On a camera dolly each friction drive hangs from this arm and slides sideways on a guide. Take the drive wheel's axis as x 0 and the top of the gearbox plate, on which the arm stands, as y 0. That plate has M6 screws coming up at x −22 and 8, 7.9 mm from the carriages' mounting face. Two carriages lie at x 68 and 116, y 28, each with M3 threads 20 mm along and 25 mm up. A floor tray fills y 4 to 7; at the end of the slide its edge comes to x 39, where the arm must stop the motion. An opening above ends at y 47. The tyre pushes with 170 N at right angles to the arm, where it meets the rail at x −42.5, y −36, and the drive's springs add a twist of 8 N m in the arm's plane. The yearly need is 200.

The arm has to step over the tray, so it is an L: a foot 78 mm long on the gearbox plate, and a reach that starts 12 mm up, which clears the tray by 5 mm. The foot ends at x 39, so its end face meets the tray's edge and stops the slide without a separate piece. The top, at y 44, passes the opening with 3 mm to spare.

The tyre's thrust acts at the rail, 92 + 42.5 = 134.5 mm to the side of the carriages' middle, which gives 170 × 0.1345 = 23 N m. Over carriages 48 mm apart that is about 480 N on each, and the thrust itself brings the nearer one to about 560 N. A plate 15.9 mm thick takes it stiffly, and gives the M6 threads in the foot 5 mm of metal on each side.

It is milled from 6061-T6 plate, tumbled and anodised. The carriage screws pass straight through from the open side. The reach's corners have 4.5 mm radii, which an ordinary cutter leaves in the inner one.

CAD program (CadQuery, mm):

```python
"""Drive arm. Stands on the gearbox plate and reaches over the floor tray to two carriages; its foot meets the tray at the end of the float."""

import cadquery as cq

PITCH = {3: 0.5, 4: 0.7, 5: 0.8, 6: 1.0, 8: 1.25, 10: 0.75, 12: 1.0, 16: 1.0}
CLEARANCE = {3: 3.4, 4: 4.5, 5: 5.5, 6: 6.6, 8: 9.0}  # ISO 273, medium
PLATE_16 = 15.88
DRIVE_PAD = 78
ARM_SCREW_Y = (-22, 8)
ARM_CORNER_R = 4.5
DRIVE_GUIDE_Z = 99
DRIVE_CARRIAGE_Y = (68, 116)
GEARBOX_Z = 71
CARRIAGE_W = 32
CARRIAGE_HOLES = (25, 20)


def pair(half, middle=0):
    return (middle - half, middle + half)


def tap_drill(size):
    return round(size - PITCH[size] + 0.01, 1)


def tap(body, plane, points, size, depth):
    """A blind thread, drilled three pitches deeper."""
    return (
        body.copyWorkplane(plane)
        .pushPoints(points)
        .cboreHole(tap_drill(size), size, depth, depth + 3 * PITCH[size])
    )


half, end = DRIVE_PAD / 2, DRIVE_CARRIAGE_Y[1] + CARRIAGE_W / 2
guide_y = DRIVE_GUIDE_Z - GEARBOX_Z
low, high = pair(CARRIAGE_W / 2, guide_y)
carriage_holes = [
    (x, y)
    for carriage in DRIVE_CARRIAGE_Y
    for x in pair(CARRIAGE_HOLES[1] / 2, carriage)
    for y in pair(CARRIAGE_HOLES[0] / 2, guide_y)
]

piece = (
    cq.Workplane("XY")
    .polyline([(-half, 0), (half, 0), (half, low), (end, low), (end, high), (0, high), (-half, high / 2)])
    .close()
    .extrude(PLATE_16)
    .edges("|Z")
    .edges("not <Y")
    .fillet(ARM_CORNER_R)
)
piece = (
    piece.copyWorkplane(cq.Workplane("XY", origin=(0, 0, PLATE_16)))
    .pushPoints(carriage_holes)
    .hole(CLEARANCE[3])
)
foot = cq.Workplane("XZ", origin=(0, 0, PLATE_16 / 2))
piece = tap(piece, foot, [(x, 0) for x in ARM_SCREW_Y], 6, 13)

result = piece
```
